A water key on a trumpet's tuning bow needs a bearing block. The bow is a 12.5 mm tube bent to a centre-line radius of 34.2 mm. The key's pivot lies 5.2 mm above the tube's outer crown, parallel to the axis of the bend. The lever is 9.4 mm wide at the pivot and turns on a screw with a 3.4 mm shank, a 5 mm head and an M2 end 3 mm long, whose shoulder must lock so that the screw stays put. A torsion spring round the pivot rests one leg on this block, reaching 5.5 mm from the pivot, with a moment of up to about 125 N mm. The lever's heel must land on the block, 4 mm below the pivot, to end its swing. It gets wet and is handled. 4,000 a year.

The block is a base with two ears. The ears stand 9.7 mm apart, which gives the 9.4 mm lever 0.3 mm of play. The ear under the screw's head is 1.4 mm thick with a 3.5 mm hole. The other is 3 mm thick and tapped M2, and its inner face stops the screw's shoulder, so the screw tightens without pinching the lever.

The floor lies 4 mm below the pivot for the heel, and runs 6 mm to one side, just past the end of the spring's leg. Underneath, the block is hollowed to the curved tube with 0.05 mm for solder, and reaches 2.2 mm down its sides, so it cannot rock.

That doubly curved seat would be slow to mill, so the block is investment cast in brass. Both ears are then drilled in line, and it is nickel-plated.

The model, in FreeCAD:

```python
"""Main saddle. The origin lies on the pivot's axis, which runs along z; y points away from the bow."""

from math import cos, hypot, radians, sin

import FreeCAD as App
import Part
from FreeCAD import Vector

INNER_D = 12.5
GAP = 0.05
INLET_Z = 46
ELBOW_R = 8
ELBOW_LEAD = 9.5
INLET_TURN = 80


def reach(lead, radius, turn):
    """Where a bend ends that follows a straight lead, seen from the lead's start: along the tube beyond the bend, and to its side."""
    return lead * cos(radians(turn)) + radius * sin(radians(turn)), lead * sin(radians(turn)) + radius * (1 - cos(radians(turn)))


INLET_Y = reach(ELBOW_LEAD, ELBOW_R, INLET_TURN)[1]
PIPE_Y = -23
PIPE_Z = 114
MAIN_SPAN = hypot(PIPE_Y + INLET_Y, PIPE_Z - INLET_Z)
MAIN_R = MAIN_SPAN / 2
MAIN_KEY = (MAIN_R + INNER_D / 2, -33, 24, 31)
PIVOT_H = 5.2
PIVOT_D = 3.5
EAR_R = 4
BASE_H = 1.2
HUB_SIDE, COIL_SIDE, HEAD_EAR_T, TAPPED_EAR_T = -3.3, 6.4, 1.4, 3  # the ears' inner faces
PIVOT_THREAD = 2
KEY_LEG = 5.5
key = MAIN_KEY
tube_d = INNER_D

top = BASE_H - PIVOT_H
bottom = top - BASE_H - 2.2

z = HUB_SIDE - TAPPED_EAR_T
arc = Part.Arc(Vector(-EAR_R, 0, z), Vector(0, EAR_R, z), Vector(EAR_R, 0, z)).toShape()
sides = Part.makePolygon([
    Vector(EAR_R, 0, z),
    Vector(EAR_R, top, z),
    Vector(KEY_LEG + 0.5, top, z),
    Vector(KEY_LEG + 0.5, bottom, z),
    Vector(-EAR_R, bottom, z),
    Vector(-EAR_R, 0, z),
])
piece = Part.Face(Part.Wire([arc] + sides.Edges)).extrude(
    Vector(0, 0, TAPPED_EAR_T + COIL_SIDE - HUB_SIDE + HEAD_EAR_T)
)

between_ears = Part.makeBox(20, 20, COIL_SIDE - HUB_SIDE, Vector(-10, top, HUB_SIDE))
tube = Part.makeTorus(
    key[0] - tube_d / 2,
    tube_d / 2 + GAP,
    Vector(0, -key[0] - PIVOT_H, 0),
    Vector(0, 0, 1),
    -180,
    180,
    360,
)
thread = Part.makeCylinder(PIVOT_THREAD / 2, 20, Vector(0, 0, -10))
pivot = Part.makeCylinder(PIVOT_D / 2, 10)

result = piece.cut(between_ears).cut(tube).cut(thread).cut(pivot).removeSplitter()
Part.show(result)
```
